Between a gripper's plastic hub and its neck sits a joining plate. Datum: the neck's front face, 46 mm across.

What it meets:
- A 19.96 mm stud from the neck, with a head 26 mm across and 2.5 mm thick. The head's seat must lie 3.4 mm ahead of the datum, and the hub must shut the head in.
- A 4 mm dowel in the neck at y = 17.5, standing 5 mm out.
- The hub, flat over 85 × 80 mm at its rear, with two 8 mm pilot holes 3 mm deep at y = ±30. Through them come M5 × 10 screws, whose heads seat 4.9 mm ahead of the plate's front, on 1.9 mm of washers that rest on the hub.
- Openings in the hub at x = 14 to 30 on both sides, to drain.

A knock loads the joint with 16 N m. Jet washed at 80 °C. Every gram counts on the arm. 300 a year.

Short M5 threads must hold the hub, so I choose 6061-T6, milled and anodised.

The plate is 85 × 80 × 6 mm. The stud's 20 mm bore widens to 26.2 mm, 2.6 mm deep from the front, which puts the head's seat 3.4 mm ahead of the neck and leaves 0.1 mm over the head. The seat lies right above the neck's face, so the stud's pull squeezes the metal instead of bending the plate.

Two bosses, 7.8 mm across and 2.4 mm high, locate the hub with 0.2 mm of play. They also lengthen the thread: the screws reach 5.1 mm into the plate, and the boss makes that 7.5 mm. The bosses end 0.6 mm below the hub's seat, so the screws clamp the plastic and not the boss. From 20 to 80 °C the hub's acetal grows 0.27 mm more than the aluminium over the 52 mm between the near edges of its pilot holes (52 × 60 × 0.000087), which is 0.07 mm more than the play. That squeezes the plastic between them by under 0.2%, which it stands.

A 4.1 mm hole takes the dowel. Two pockets, 22 × 66 mm and 4 mm deep, save about 31 g. They reach 9 mm past the outer edges of the hub's openings, so with the gripper held level the lower one keeps about 2 ml of wash water. They drain through the openings only when the gripper points down, and straight down a puddle can still stand on the hub's level rear face. So after each wash the arm must point it down and tip it 45° to one side, then to the other, so that each pocket's outer edge in turn stands above its opening.

The part in build123d (millimetres):

```python
"""Back plate. Closes the hub's rear and carries the stud; its two bosses locate the hub."""

import math
from build123d import *

LEAD_IN, BREAK = 0.5, 0.3  # chamfers: of pilots, bores and rims; of small holes and thin lands
PLASTIC_PLAY = 0.2  # fits of acetal on aluminium, off the shaft
DRILL_POINT = math.tan(math.radians(20))  # a 140 degree drill's cone, as a share of its radius
PIN_SLIP = 0.1  # a dowel's hole in the piece that comes off
WRIST_T = 5
DISC_T = 8.5
FLANGE_T = 6
NECK_H = 10.5
SOCKET_D = 20
DOWEL_D = 4
DOWEL_Y = 17.5
STUD_HEAD_D = 26
STUD_HEAD_T = 2.5
STUD_PLAY = 0.1  # round its head and over it
HUB_D = 80
PLATE_W, PLATE_T, PLATE_R, SEAM = 85, 6, 3, 0.7
BOSS_D, BOSS_H, BOSS_Y = 8, 2.4, 30  # two pilots for the hub; they end 0.6 under its washers
PLATE_POCKET = (22, 66, 4, 5)  # width, length, depth, corner radius
PLATE_POCKET_X = 28
Z_DISC = WRIST_T
Z_FLANGE = Z_DISC + DISC_T
Z_PLATE = Z_FLANGE + FLANGE_T + NECK_H
Z_BASE = Z_PLATE + PLATE_T
Z_STUD = Z_BASE - STUD_HEAD_T - STUD_PLAY
NECK_PIN = (0, DOWEL_Y)
BOSSES = [(0, BOSS_Y), (0, -BOSS_Y)]


def front(z):
    """A face at height z that looks toward the hub."""
    return Plane.XY.offset(z)


def rear(z):
    """A face at height z that looks toward the neck."""
    return Plane((0, 0, z), x_dir=(1, 0, 0), z_dir=(0, 0, -1))


def chamfered(section):
    """The corner points of a half section, with its chamfers cut."""
    points = []
    for k, (r, z, size) in enumerate(section):
        here = Vector(r, z)
        ways = [(Vector(*section[(k + step) % len(section)][:2]) - here).normalized() for step in (-1, 1)]
        points += [here + way * size for way in ways] if size else [here]
    return [(p.X, p.Y) for p in points]


def turned(section):
    """A half section, revolved about Z."""
    with BuildPart() as body:
        with BuildSketch(Plane.XZ):
            Polygon(*chamfered(section), align=None)
        revolve(axis=Axis.Z)
    return body.part


def holes(face, points, d, depth, lead_in=0.0, drill_point=False):
    """What the tool takes out at each point of a face: a hole, its chamfer and the drill's cone."""
    cone = d / 2 * DRILL_POINT if drill_point else 0
    mouth = [(d / 2 + lead_in, 0, 0)] if lead_in else []
    one = turned([(0, 0, 0), (0, -depth - cone, 0), (d / 2, -depth, 0), (d / 2, -lead_in, 0), *mouth])
    return [face.shift_origin(face.origin + Vector(*point)).location * one for point in points]


width, length, depth, radius = PLATE_POCKET
with BuildPart() as plate:
    with BuildSketch():
        RectangleRounded(PLATE_W, HUB_D, PLATE_R)
    extrude(amount=PLATE_T)
    chamfer(plate.edges().group_by(Axis.Z)[-1], SEAM)
    chamfer(plate.edges().group_by(Axis.Z)[0], LEAD_IN)
    with BuildSketch(front(PLATE_T)):
        with Locations(BOSSES):
            Circle((BOSS_D - PLASTIC_PLAY) / 2)
    extrude(amount=BOSS_H)
    chamfer(plate.edges().group_by(Axis.Z)[-1], LEAD_IN)
    with BuildSketch(front(PLATE_T)):
        with GridLocations(2 * PLATE_POCKET_X, 0, 2, 1):
            RectangleRounded(width, length, radius)
    extrude(amount=-depth, mode=Mode.SUBTRACT)
    add(holes(front(PLATE_T + BOSS_H), BOSSES, 5, PLATE_T + BOSS_H), mode=Mode.SUBTRACT)
    add(holes(rear(0), [(0, 0)], SOCKET_D, PLATE_T, LEAD_IN), mode=Mode.SUBTRACT)
    add(holes(front(PLATE_T), [(0, 0)], STUD_HEAD_D + 2 * STUD_PLAY, Z_BASE - Z_STUD, BREAK), mode=Mode.SUBTRACT)
    add(holes(front(Z_STUD - Z_PLATE), [(0, 0)], SOCKET_D, LEAD_IN + BREAK, LEAD_IN), mode=Mode.SUBTRACT)
    add(holes(rear(0), [NECK_PIN], DOWEL_D + PIN_SLIP, PLATE_T, BREAK), mode=Mode.SUBTRACT)

result = plate.part
```
